Needed: the piece that keeps two ball bearings apart on the shaft of a drone's propeller motor.

- Shaft: 15 mm in diameter, turning at up to 3,200 rpm.
- Bearings: two 6902, with inner rings 15 mm inside and about 19.2 mm outside. Their facing sides are 20 mm apart.
- An M6 screw at the shaft's end clamps bell, upper inner ring, this piece, lower inner ring and washer into one stack, with about 5 kN.
- The fixed housing round it has a 25 mm bore. Only the inner rings may be touched, never the seals or outer rings.
- The motor is open to rain and washing.
- 3,000 are needed a year.

Everything the piece touches turns with the shaft, so a plain ring does the job. It is turned from 6061 tube, because length and squareness matter: faces out of parallel would tilt the inner rings when the screw is tightened.

The length is 20 mm, the distance between the rings. The outside is 18 mm, 0.6 mm inside the inner ring's edge all round, so it stays off the seals and leaves 3.5 mm to the housing.

The bore is 15.2 mm. That 0.1 mm of play each side lets it slide over the shaft, and the clamping force keeps it in place.

The ring's section is π/4 x (18² - 15.2²) = 73 mm2. Under 5 kN it sees 68 MPa, well below what 6061-T6 bears, so steel would only add mass. It is left bare, as it sits between the two bearings inside the housing, where little water comes.

The model, in build123d:

```python
"""Bearing spacer."""

from functools import cache
from build123d import *

SHAFT_D = 15
BEARING_W = 7
BEARING_Z = (38, 65)
SHAFT_HEAD = 18


def outline(corners, r=0, plane=Plane.XY):
    """A sketch through the corners, rounded by r."""
    turn = sum(a[0] * b[1] - a[1] * b[0] for a, b in zip(corners, [*corners[1:], corners[0]]))
    with BuildSketch(plane) as sketch:
        Polygon(*corners[::1 if turn > 0 else -1], align=None)
        if r:
            fillet(sketch.vertices(), r)
    return sketch.sketch


def turn(profile, mode=Mode.ADD):
    """Revolves (radius, z) corners about z."""
    revolve(outline(profile, plane=Plane.XZ), Axis.Z, mode=mode)


@cache
def ring(d, bore, length):
    with BuildPart() as part:
        turn([(bore / 2, 0), (d / 2, 0), (d / 2, length), (bore / 2, length)])
    return part.part


@cache
def make_bearing_spacer():
    return ring(SHAFT_HEAD, SHAFT_D + 0.2, BEARING_Z[1] - BEARING_Z[0] - BEARING_W)


result = make_bearing_spacer()
```
